Each joint of a small walking robot turns this piece about a servo. It takes the torque from the servo's horn, is steadied by a bearing on the far side, and passes the load to the next link. Six a year.

Take the point where the joint axis meets the horn's face as datum.

- Horn: 20 mm across, four M3 on a 14 mm circle.
- Bearing: on the same axis, 8 mm outside, put in from outside; its 9.5 mm flange seats 54 mm from the datum.
- Next link: a flat face parallel to the axis and 32.5 mm from it. Two M3 screws, 7 mm either side of a point 26 mm along from the datum.
- Between horn and bearing, the servo's holder fills the first 50.4 mm. Its corners reach 24 mm from the axis at its short end and 42 mm at its long end. From the holder's open side, the piece must turn 47° toward the long end and 90° toward the short one; at the knees it goes on to 180°.

The servo stalls at 1.96 N m; the bearing takes 33 N. Dry indoor use.

Horn and bearing sit on opposite sides of the servo, so the piece has to straddle it: two arms and a base, folded from one strip of 2 mm 5052-H32. At six a year, laser and press brake need no tooling.

The strip is 25 mm wide and rounded about each axis, which leaves about 4 mm of metal outside the M3 holes. The arms measure 56 mm over their outsides.

Only the horn's arm brings in torque, so the base twists between that arm and its screws. At the 3.4 mm spare hole the strip is 21.6 mm wide, and the shear is 3 × 1,960 / (21.6 × 2²) = 68 MPa. The alloy yields in shear at about 90 MPa.

The base's inside runs 30.5 mm from the axis. It clears the holder's short end by 6.5 mm and is still free of its long end at 47°.

Both arms have the same holes, so either can take the horn. The two bores are drilled and reamed in line after folding, to 8.02 mm, and the bearing slips in past a small countersink.

CAD program (FreeCAD, mm):

```python
"""U bracket.

The origin is the middle of the base's outside; the arms rise toward +Z, and the joint axis runs along X at Z = 32.5.
With the horn on the +X arm, the brief's datum is at (26, 0, 32.5), on that arm's inside.
"""

import FreeCAD as App
import Part
from FreeCAD import Vector

SHEET = 2
BEND_R = 2
BORE = 8  # middle of the pattern, and outside of the F693 idler
IDLER_SEAT = 8.02  # reamed: the idler slips in, and takes up the play in the U's width
LEAD_IN = 0.3  # under the idler's flange
M3_CLEAR = 3.4
M3_CLOSE = 3.1  # drilled in a jig, where the screws also square two parts
PATTERN_R = 7  # 25T disc horn standard: four M3 on a circle of 14
STRAP = 25  # width of the strip
U_WIDTH = 56
U_REACH = 32.5  # axis to the outside of the base
U_ARM_HOLE = 20  # spare hole in each arm, from the axis
U_BASE_HOLE = 21  # spare holes in the base, from its middle


def ring_of_four(x=0, y=0):
    return [(x + PATTERN_R, y), (x, y + PATTERN_R), (x - PATTERN_R, y), (x, y - PATTERN_R)]


def pattern(x=0, y=0, middle=BORE, small=M3_CLOSE):
    """A bore and the four M3 holes round it, as (x, y, diameter)."""
    return [(x, y, middle), *[(*p, small) for p in ring_of_four(x, y)]]


U_BASE_HOLES = [*pattern(), (-U_BASE_HOLE, 0, M3_CLEAR), (U_BASE_HOLE, 0, M3_CLEAR)]
U_ARM_HOLES = [*pattern(0, U_REACH, IDLER_SEAT), (0, U_REACH - U_ARM_HOLE, M3_CLEAR)]


def bent_block(inset, radius):
    """A block the width of the U less the inset, with its two lower edges along Y rounded."""
    half = U_WIDTH / 2 - inset
    block = Part.makeBox(2 * half, 2 * STRAP, U_REACH + STRAP - inset, Vector(-half, -STRAP, inset))
    bends = [
        e for e in block.Edges
        if abs(e.CenterOfMass.z - inset) < 0.01 and abs(abs(e.CenterOfMass.x) - half) < 0.01
    ]
    return block.makeFillet(radius, bends)


def strap_outline(x, reach):
    """The strap seen along X, rounded about its pattern."""
    r = STRAP / 2
    low_left, low_right = Vector(x, -r, -SHEET), Vector(x, r, -SHEET)
    left, right = Vector(x, -r, reach), Vector(x, r, reach)
    return Part.Face(Part.Wire([
        Part.LineSegment(low_left, low_right).toShape(),
        Part.LineSegment(low_right, right).toShape(),
        Part.Arc(right, Vector(x, 0, reach + r), left).toShape(),
        Part.LineSegment(left, low_left).toShape(),
    ]))


x = U_WIDTH / 2
bracket = bent_block(0, BEND_R + SHEET).cut(bent_block(SHEET, BEND_R))
bracket = bracket.common(strap_outline(-x - SHEET, U_REACH).extrude(Vector(U_WIDTH + 2 * SHEET, 0, 0)))

for y, z, d in U_ARM_HOLES:
    bracket = bracket.cut(Part.makeCylinder(d / 2, U_WIDTH, Vector(-x, y, z), Vector(1, 0, 0)))

for side in (-1, 1):
    # leads the idler in
    bracket = bracket.cut(Part.makeCone(
        IDLER_SEAT / 2 + LEAD_IN, IDLER_SEAT / 2, LEAD_IN, Vector(side * x, 0, U_REACH), Vector(-side, 0, 0)
    ))

for hole_x, hole_y, d in U_BASE_HOLES:
    bracket = bracket.cut(Part.makeCylinder(d / 2, SHEET, Vector(hole_x, hole_y, 0)))

result = bracket
Part.show(result)
```
